- Base of a desktop egg printer: carries guides, drive, bridge and electronics. 400 a year.
- Datum: middle of the top face; X right, Y rear, mm.
- Four rod supports hang beneath at (±148, ±230): feet 42 × 14, two M5 32 apart in X, fitted from below.
- Table legs pass up at X ±(123 to 125), 100 long, moving ±153 in Y; put in from above with their nuts on, which reach ±127.
- NEMA 17 motor on top at (−192, 223), shaft down.
- Beneath, four M4 × 12 studs, welded on before coating and not in the program: belt idler (−192, −179) and (−192, −203), home switch (198.7, −185) and (198.7, −201).
- Bridge plates at X ±250: M4 at Y 66 and 114, 9 down.
- Control board beneath at (211.5, 78.5): M3, 45 square.
- Bottom cover 50 down, twelve M3 round the rim; hanging parts reach 40 down.
- Front: 16 mm button, X 191, 21 down. Rear: M12 inlet −236 and switch 19.2 × 13 at 226, 28 down; aerial 196, 14 down.
- Top: M12 socket (229, 143); 17.5 cable holes (−230, 223), (−234.5, 90).
- Load 50 N; wiped wet daily.

The part is a shallow box, open below, with many holes on five faces. At 400 a year I cut it from one 1.5 mm DC01 blank, fold it and powder coat it. The four corners close to a 0.2 mm gap and are TIG welded and ground, so wash water stays out there. It can still run in through the two open slots for the table legs: wipe the top with a wrung-out cloth, and never pour or spray.

The rod supports sit 20 mm from the front and rear edges, where the folded walls stiffen the top. The load therefore hardly bends the middle of the sheet.

Each table leg sweeps 306 + 100 = 406 mm, so the slots are 422 long, 8 spare at each end. They are 7 wide, because a leg comes through with its nuts on and is then 4 thick.

Lips 18 wide turn inward at the bottom and hold the cover's clinch nuts. They are notched 46 wide and 6 deep where the rod supports must pass on their way in. Further openings in the lips let a key reach the motor's and the board's screws.

CAD program (CadQuery, mm):

```python
"""Base shell."""

from math import sqrt
import cadquery as cq

SIDES = (-1, 1)
THIN = 1.5
SEAM = 0.2  # root gap at the corners, which are TIG welded shut and ground flush before coating; no weld metal is drawn
CLEAR = {2: 2.4, 3: 3.4, 4: 4.5, 5: 5.5}  # clearance holes
M12_HOLE = 12.4  # for panel connectors with an M12 x 1 thread
CLINCH = {3: (4.2, 6.3, 1.5), 4: (5.4, 7.9, 2), 5: (6.4, 8.7, 2)}  # self-clinching nuts: hole, body, height
BASE, BASE_H = 500, 50
BASE_LIP, SIDE_LIP_L = 18, 370
LIP_LINE = BASE / 2 - 10  # the cover's screws
COVER_HOLES = [(x, j * LIP_LINE) for j in SIDES for x in (-225, -75, 75, 225)] + [(i * LIP_LINE, j * 75) for i in SIDES for j in SIDES]
DECK_SLOT_X, DECK_SLOT_W, DECK_SLOT_L = 124, 7, 422
BUTTON_X = 191
BUTTON_DROP = 21
DECK_SOCKET = (229, 143)
GROMMET_HOLE = 17.5
DECK_GROMMETS = [(-230, 223), (-234.5, 90)]  # beside the Y motor, and inside the bridge's left leg
INLET_X, ROCKER_X, AERIAL_X, REAR_DROP = -236, 226, 196, 28  # on the rear wall
ROCKER_CUT = (19.2, 13)  # rocker switch 21 x 15
MOTOR_P = 31
MOTOR_PILOT = 22
ROD_X = 148
SUPPORT_Y = 230
SUPPORT_W = 42
SUPPORT_T = 14
SUPPORT_P = 32
Y_MOTOR = (-192, 223)
BRIDGE_Y = 72
BRIDGE_D = 36
BRIDGE_MID = BRIDGE_D / 2
ACCESS_D = 7
TEE_BASE_HOLES = [(-24, -9), (24, -9)]
MOTION_AT = (211.5, 78.5)
MOTION_P = 45


def grid(a, b, middle=(0, 0)):
    """The corners of a rectangle a x b about its middle."""
    return [(middle[0] + i * a / 2, middle[1] + j * b / 2) for i in SIDES for j in SIDES]


def bend(width, z, side):
    """A bend at the rear, about an axis at height z; side is 1 above the wall and -1 below it."""
    y, inner, outer = BASE / 2 - 2 * THIN, THIN, 2 * THIN
    return (
        cq.Workplane("YZ")
        .moveTo(y, z + side * outer)
        .threePointArc((y + outer / sqrt(2), z + side * outer / sqrt(2)), (y + outer, z))
        .lineTo(y + inner, z)
        .threePointArc((y + inner / sqrt(2), z + side * inner / sqrt(2)), (y, z + side * inner))
        .close()
        .extrude(width / 2, both=True)
    )


def folded_wall(bend_width, width, lip_width):
    """The rear wall with its two bends and its lip."""
    wall, lip = BASE_H - 4 * THIN, BASE_LIP - 2 * THIN
    flange = (
        cq.Workplane("XY")
        .box(lip_width, lip, THIN)
        .edges("|Z and <Y")
        .fillet(2)
        .translate((0, BASE / 2 - 2 * THIN - lip / 2, THIN / 2 - BASE_H))
    )
    return (
        cq.Workplane("XY")
        .box(width, THIN, wall)
        .translate((0, (BASE - THIN) / 2, -BASE_H / 2))
        .union(bend(bend_width, -2 * THIN, 1))
        .union(bend(lip_width, 2 * THIN - BASE_H, -1))
        .union(flange)
    )


def make_base_shell():
    """Origin: the middle of the deck's top."""
    flat, between = BASE - 4 * THIN, BASE - 2 * (THIN + SEAM)
    supports = grid(2 * ROD_X, 2 * SUPPORT_Y)

    deck = (
        cq.Workplane("XY")
        .rect(flat, flat)
        .extrude(-THIN)
        .pushPoints([(i * DECK_SLOT_X, 0) for i in SIDES])
        .rect(DECK_SLOT_W, DECK_SLOT_L)
        .cutBlind(-THIN)
        .pushPoints([(x + i * SUPPORT_P / 2, y) for x, y in supports for i in SIDES])
        .hole(CLEAR[5])
        .pushPoints([Y_MOTOR])
        .hole(MOTOR_PILOT + 0.5)  # NEMA 17 face
        .pushPoints(grid(MOTOR_P, MOTOR_P, Y_MOTOR))
        .hole(CLEAR[3])
        .pushPoints(DECK_GROMMETS)
        .hole(GROMMET_HOLE)
        .pushPoints([DECK_SOCKET])
        .hole(M12_HOLE)
        .pushPoints(grid(MOTION_P, MOTION_P, MOTION_AT))
        .hole(CLINCH[3][0])
    )

    rear = folded_wall(flat - 2 * SEAM, between, between)

    # reliefs end these lips short of the corners, for the brake's punch
    near, far = SIDE_LIP_L / 2 + THIN, BASE / 2
    ends = (
        cq.Workplane("XY")
        .pushPoints([(j * (near + far) / 2, (BASE - THIN) / 2) for j in SIDES])
        .rect(far - near, THIN)
        .extrude(2 * THIN)
        .translate((0, 0, -BASE_H))
    )
    left = folded_wall(BASE, BASE, SIDE_LIP_L).union(ends).rotate((0, 0, 0), (0, 0, 1), 90)

    shell = deck.union(rear).union(rear.mirror("XZ")).union(left).union(left.mirror("YZ"))

    # side walls
    shell = (
        shell.copyWorkplane(cq.Workplane("YZ"))
        .pushPoints([(BRIDGE_Y + BRIDGE_MID + y, z) for y, z in TEE_BASE_HOLES])
        .circle(CLINCH[4][0] / 2)
        .extrude(BASE, both=True, combine="cut")
    )

    # front wall
    shell = (
        shell.copyWorkplane(cq.Workplane("XZ", origin=(0, -BASE / 2, 0)))
        .pushPoints([(BUTTON_X, -BUTTON_DROP)])
        .circle(16.4 / 2)  # 16 mm push button
        .cutBlind(-THIN)
    )

    # rear wall
    shell = (
        shell.copyWorkplane(cq.Workplane("XZ", origin=(0, BASE / 2, 0)))
        .pushPoints([(INLET_X, -REAR_DROP)])
        .circle(M12_HOLE / 2)  # DC inlet
        .cutBlind(THIN)
        .pushPoints([(AERIAL_X, -REAR_DROP / 2)])
        .circle(6.6 / 2)  # SMA bulkhead
        .cutBlind(THIN)
        .pushPoints([(ROCKER_X, -REAR_DROP)])
        .rect(*ROCKER_CUT)
        .cutBlind(THIN)
    )

    # lips
    return (
        shell.copyWorkplane(cq.Workplane("XY", origin=(0, 0, -BASE_H)))
        .pushPoints(supports)  # the rod supports pass the lips
        .rect(SUPPORT_W + 4, SUPPORT_T + 2)
        .cutBlind(THIN)
        # a key passes the lips to the screws of the Y motor and the motion board
        .pushPoints([(Y_MOTOR[0] + j * MOTOR_P / 2, Y_MOTOR[1] + MOTOR_P / 2) for j in SIDES])
        .circle(ACCESS_D / 2)
        .cutBlind(THIN)
        .pushPoints([(MOTION_AT[0] + MOTION_P / 2, MOTION_AT[1] + j * MOTION_P / 2) for j in SIDES])
        .rect(ACCESS_D, ACCESS_D)
        .cutBlind(THIN)
        .pushPoints(COVER_HOLES)
        .circle(CLINCH[3][0] / 2)
        .cutBlind(THIN)
    )


result = make_base_shell()
```
